The front axle frame of a 4.4 t orchard carrier rolls ±6° about a lengthwise pivot, and this part joins its cross beam to the pivot's slewing ring. Measured from the pivot axis, the beam's underside is 270 mm up, 1,300 mm long and 50 mm deep; the ring's seat, 304 mm across, is welded to the rear face, with twelve M12 screws on a 264 mm circle and a cable harness through a grommet for a 150 mm hole, and two 12 mm keel plates meet the front face 82 mm to each side. At full roll a 12 mm steel pad under the part must land flat on an 80 mm wide buffer, centred 380 mm to the side with its top 25 mm below the axis; expect 10 kN m at the ring at rest, twice that in bumps, and 27 kN on one buffer. An M6 earth screw is needed too, and we build 20 a year outdoors.

Ring, beam and buffers all meet in one plane, so a flat plate can join them. I cut it by laser from 15 mm S355, drill the screw holes and weld it under the beam.

Its outline is a wide V. The bottom is rounded to a radius of 155 mm, which leaves 3 mm round the ring's seat for the weld. From there the edges rise at 34° to ends 52 mm high, 600 mm out. A rectangular plate would run into the buffers, which stand beside the ring; the sloping edges pass above them.

Only a lug on each side comes down to the buffer. Its lower edge is cut at 6°, so it lies level when the frame has rolled to its stop, and the pad lands flat.

The ring's moment bends the plate out of its plane. The keels take it from there, and two ribs stiffen the sloping edges, so the plate needs no folds. The M6 earth thread sits above the ring's seat.

The part in CadQuery (millimetres):

```python
"""Front bulkhead."""

from math import cos, radians, sin, tan
import cadquery as cq

PIVOT_Z, PENDULUM = 590, 6
RAIL_W = 50
RAIL_Z = 860
HALF_W = 650
BULKHEAD_T = 15
BULKHEAD_R = 155
BULKHEAD_A = 34
RING_INNER_PCD = 264
RING_SCREWS = 12
HARNESS_HOLE = 150
STOP_X = 380
STOP_Z = 565
STOP_FOOT_T = 12
BUFFER_W = 80
FRONT_EARTH = (-40, 200)
CLEAR = {3: 3.4, 4: 4.5, 5: 5.5, 6: 6.6, 8: 9, 10: 11, 12: 13.5, 16: 17.5}  # ISO 273 medium


def outline(points, thickness):
    """A plate with a closed outline; a third number rounds that corner."""
    plate = cq.Workplane("XY").polyline([p[:2] for p in points]).close().extrude(thickness)
    for x, y, size in (p for p in points if len(p) == 3):
        corner = cq.selectors.NearestToPointSelector((x, y, thickness / 2))
        plate = plate.edges("|Z").edges(corner).fillet(size)
    return plate


def on_stop_foot(x, z):
    """A point of the front bulkhead, from the pivot, that lies so far from the middle of the left buffer's top when the pendulum is at its stop."""
    u, v, turn = STOP_X + x, STOP_Z - PIVOT_Z + z, radians(PENDULUM)
    return u * cos(turn) - v * sin(turn), u * sin(turn) + v * cos(turn)


a, top, x = radians(BULKHEAD_A), RAIL_Z - PIVOT_Z, HALF_W - RAIL_W
tip = -BULKHEAD_R / cos(a)
inner, outer = (on_stop_foot(k * (BUFFER_W / 2 - 5), STOP_FOOT_T) for k in (-1, 1))
lug = [(inner[0], tip + inner[0] * tan(a), 6), inner, outer, (outer[0], tip + outer[0] * tan(a), 20)]
side = [*lug, (x, tip + x * tan(a)), (x, top)]

result = (
    outline([(0, tip, BULKHEAD_R), *side, *[(-u, *rest) for u, *rest in side[::-1]]], BULKHEAD_T)
    .faces(">Z")
    .workplane(origin=(0, 0, 0))
    .hole(HARNESS_HOLE)
    .polarArray(RING_INNER_PCD / 2, 0, 360, RING_SCREWS)
    .hole(CLEAR[12])
    .pushPoints([FRONT_EARTH])
    .hole(6)
)
```
